Cables and an air hose rise from the hall floor to a moving simulator. A steel post, a tube of 42 mm, holds their lower end and needs a base on the concrete.

- The post is welded on upright, at the base's centre. With the base it stands 360 mm high.
- The cables stretch and sway with the machine. Allow a side pull of 300 N at the post's top, from any direction.
- The building's own M12 anchors hold it down. They are set by others, so leave some play.
- An air duct curves over the base. On its low side it leaves 70 mm of height, 100 mm from the post's centre.
- The floor is walked on and mopped.
- 20 a year.

The side pull tips the post with 300 N × 360 mm = 108 Nm. Four anchors in a 150 mm square resist it with about 360 N in each of the two that lift, or about 510 N in one if the pull is diagonal. Either is little for M12.

A flat plate of 200 × 200 × 10 mm carries this. From the tube's face to the anchor row is 54 mm, so the plate's bending stress is 720 × 54 / 3,333 = 12 MPa. It is thicker than strength asks, which keeps it flat under the weld.

S355 welds readily to the steel post. The plate is laser-cut with its four 13.5 mm holes, 25 mm in from the edges, which gives the anchors 1.5 mm of play. It is painted together with the post.

At 10 mm high it leaves room for anchor nuts under the duct. The corners have a 15 mm radius, so they do not catch shoes or mops. It is symmetrical and can be laid any way round.

The part in CadQuery (millimetres):

```python
"""Duct foot."""

import cadquery as cq

BOTH = (-1, 1)
CLEAR = {3: 3.4, 5: 5.5, 6: 6.6, 8: 9, 10: 11, 12: 13.5, 16: 17.5, 24: 26}  # ISO 273 medium
DUCT_SOLE = (200, 10)

half = DUCT_SOLE[0] / 2

result = (
    cq.Workplane("XY")
    .rect(2 * half, 2 * half)
    .extrude(DUCT_SOLE[1])
    .edges("|Z")
    .fillet(15)
    .faces(">Z")
    .workplane(origin=(0, 0, DUCT_SOLE[1]))
    .pushPoints([(u * (half - 25), v * (half - 25)) for u in BOTH for v in BOTH])
    .hole(CLEAR[12])
)
```
